- Right-hand landing skid of a 129 kg spraying drone; two legs and the runner between them.
- Datum: ground, centreline, y aft, mm.
- Two 28.2 mm sockets, 40 mm deep, lean 12° forward at the top. Their floors are at (188, -491, 431) and (176, 271, 593). An M6 bolt crosses each 19 mm from the floor, 26° ahead of the cross axis in front and 36° behind it at the rear.
- Cross braces clamp round the legs at (198, -514, 275) and (198, 365, 325), over 58 mm of straight leg.
- Rubber pads 5 mm thick go under the feet, which stand at least 700 mm apart.
- A work lamp sits low on the front leg. Its 3 mm lead runs inside the leg from a point near height 313.
- Worst landing: 1.27 kN on one foot.
- 400 a year.

One continuous tube can be both legs and the runner, with no joint to crack. The sockets fix it at 28 mm outside; I choose a 2 mm wall in 6061.

From each socket the leg runs out to a knee, back to a foot, then up to a runner 108 mm clear of the ground. The feet's bends are the only parts that touch, about 0.8 m apart. The rear knee stands 103 mm behind its foot, so a landing bends it with 1,270 N x 0.103 m = 131 N m. Over a modulus of 992 mm³ that is 132 MPa, against about 275 MPa of yield, and the knee gives a little as a spring.

All eight bends have a 56 mm radius, so one die makes them. That is only two diameters, so the tube is bent in the T4 temper, solution treated but not yet hard, and aged to T6 afterwards. Annealed tube won't do: ageing alone leaves it near 55 MPa of yield, and the knee would fold. The bolt holes and the two 8 mm holes for the lamp's lead are drilled last, in a jig. It is anodised.

The part in OpenSCAD (millimetres):

```openscad
// Right skid.

$fn = 96;
eps = 0.01;

X = [1, 0, 0];
CLEAR_6 = 6.6;
FRAME_ORIGIN = [0, -115, 553];
FRAME_SLOPE = 12;
BEAM_H = 60;
PLATE = 3;
BEAM_TOP = BEAM_H / 2;
DECK_TOP = BEAM_TOP + PLATE;
PIN_X = 251;
// end, pin_y, heading; end: -1 front, 1 rear
FRONT_ARM = [-1, -315, 26];
REAR_ARM = [1, 320, 36];
LEG_D = 28;
LEG_WALL = 2;
LEG_BEND = 56;
LEG_SPLAY = 6;
LEG_BOSS = [-22, -98];
LEG_FLANGE = 12;
LEG_BOLT_Z = -60;
LEG_CORNER_Z = -114;
KNEES = [[-575, 140], [448, 118]];
FEET = [[212, -492, 0], [230, 335, 0]];
SKID_X = 206;
SKID_Y = [-292, 228];
SKID_Z = 122;
PAD_T = 5;
LEAD_D = 8;
BEND_STEP = 2;  // degrees

function unit(v) = v / norm(v);
function angle_between(u, v) = atan2(norm(cross(u, v)), u * v);

// From frame coordinates: a direction, and a point.
function frame_way(v) = [
    v.x,
    v.y * cos(FRAME_SLOPE) - v.z * sin(FRAME_SLOPE),
    v.y * sin(FRAME_SLOPE) + v.z * cos(FRAME_SLOPE)
];
function frame_point(p) = FRAME_ORIGIN + frame_way(p);

// Along the open arm, and the way it folds, in frame coordinates.
function arm_along(arm) = [cos(arm[2]), arm[0] * sin(arm[2]), 0];
function arm_across(arm) = [sin(arm[2]), -arm[0] * cos(arm[2]), 0];

// A point of the leg's boss at height z, given from the fold pin, in frame coordinates.
function corner(arm, z) =
    [PIN_X, arm[1], z] + arm_along(arm) * LEG_BOSS.x + arm_across(arm) * LEG_BOSS.y;

// Length that the bend at b takes from each of its straights.
function setback(a, b, c) = LEG_BEND * tan(angle_between(b - a, c - b) / 2);

// The arc that rounds the corner b, as pairs of point and tangent.
function elbow(a, b, c) =
    let (
        u = unit(b - a),
        v = unit(c - b),
        turn = angle_between(u, v),
        inward = unit(v - u * (u * v)),
        start = b - u * setback(a, b, c),
        steps = ceil(turn / BEND_STEP)
    )
    [for (k = [0 : steps])
        let (t = turn * k / steps)
        [start + LEG_BEND * (u * sin(t) + inward * (1 - cos(t))), u * cos(t) + inward * sin(t)]];

// Height of the underside of the bend at a foot.
function foot_bottom(before, foot, after) =
    let (
        u = unit(foot - before),
        v = unit(after - foot),
        centre = foot + unit(v - u) * LEG_BEND / cos(angle_between(u, v) / 2),
        normal = unit(cross(u, v))
    )
    centre.z - LEG_BEND * sqrt(1 - normal.z * normal.z) - LEG_D / 2;

// The feet's pads stand on the floor.
function settle(knee, foot, rail, rounds = 6) =
    rounds == 0 ? foot
    : settle(knee, foot - [0, 0, foot_bottom(knee, foot, rail) - PAD_T], rail, rounds - 1);

// The corners of one leg's centre line, from its socket to the rail.
function leg_line(arm, knee_yz, foot, y) =
    let (
        top = frame_point(corner(arm, 4 - DECK_TOP - LEG_FLANGE)),
        bend = frame_point(corner(arm, LEG_CORNER_Z)),
        drop = norm([knee_yz[0] - bend.y, knee_yz[1] - bend.z]),
        knee = [bend.x + drop * tan(LEG_SPLAY), knee_yz[0], knee_yz[1]],
        rail = [SKID_X, y, SKID_Z]
    )
    [top, bend, knee, settle(knee, foot, rail), rail];

front_leg = leg_line(FRONT_ARM, KNEES[0], FEET[0], SKID_Y[0]);
rear_leg = leg_line(REAR_ARM, KNEES[1], FEET[1], SKID_Y[1]);

// The corners of the skid's centre line, from the front socket to the rear one.
skid_line = concat(front_leg, [for (k = [4 : -1 : 0]) rear_leg[k]]);

// Straights through the points, with an arc at each corner; extra lengthens both ends.
function rounded_line(points, extra = 0) =
    let (
        last = len(points) - 1,
        first_way = unit(points[1] - points[0]),
        last_way = unit(points[last] - points[last - 1])
    )
    concat(
        [[points[0] - first_way * extra, first_way]],
        [for (k = [1 : last - 1]) each elbow(points[k - 1], points[k], points[k + 1])],
        [[points[last] + last_way * extra, last_way]]
    );

// Turns x, square to tangent t0, along with the path to tangent t1.
function carry(x, t0, t1) = x - (t0 + t1) * (x * t1) / (1 + t0 * t1);

// A round bar of radius r along a path of points and tangents.
module sweep_circle(path, r) {
    n = $fn;
    count = len(path);
    sides = [
        for (i = 0, x = unit(cross(X, path[0][1]));
             i < count;
             i = i + 1, x = i < count ? carry(x, path[i - 1][1], path[i][1]) : x)
            x
    ];
    points = [
        for (i = [0 : count - 1])
            let (x = sides[i], y = cross(path[i][1], x))
            for (j = [0 : n - 1])
                path[i][0] + r * (x * cos(360 * j / n) + y * sin(360 * j / n))
    ];
    faces = concat(
        [[for (j = [0 : n - 1]) j]],
        [for (i = [0 : count - 2], j = [0 : n - 1])
            let (k = (j + 1) % n)
            [i * n + j, (i + 1) * n + j, (i + 1) * n + k, i * n + k]],
        [[for (j = [n - 1 : -1 : 0]) (count - 1) * n + j]]
    );
    polyhedron(points = points, faces = faces, convexity = 10);
}

module bore(at, along, d, depth) {
    translate(at)
        rotate([0, acos(along.z / norm(along)), atan2(along.y, along.x)])
            translate([0, 0, -eps])
                cylinder(d = d, h = depth + 2 * eps);
}

// On the straight under the front knee, facing forward.
module lamp_hole() {
    bend = skid_line[1];
    knee = skid_line[2];
    foot = skid_line[3];
    rail = skid_line[4];
    up = unit(knee - foot);
    middle = (knee - up * setback(bend, knee, foot) + foot + up * setback(knee, foot, rail)) / 2;
    out = unit(cross(X, up));
    bore(middle + out * LEG_D / 2, -out, LEAD_D, LEG_D / 2);
}

// Where the lamp's lead leaves the leg.
module lamp_lead_hole() {
    bend = skid_line[1];
    down = unit(skid_line[2] - bend);
    out = unit(down * down.x - X);
    bore(bend + down * 52 + out * LEG_D / 2, -out, LEAD_D, LEG_D / 2);
}

module skid_holes() {
    lamp_hole();
    lamp_lead_hole();
    for (arm = [FRONT_ARM, REAR_ARM]) {
        along = frame_way(arm_along(arm));
        bore(frame_point(corner(arm, LEG_BOLT_Z)) + along * LEG_D / 2, -along, CLEAR_6, LEG_D);
    }
}

module skid() {
    difference() {
        sweep_circle(rounded_line(skid_line), LEG_D / 2);
        sweep_circle(rounded_line(skid_line, eps), LEG_D / 2 - LEG_WALL);
        skid_holes();
    }
}

skid();
```
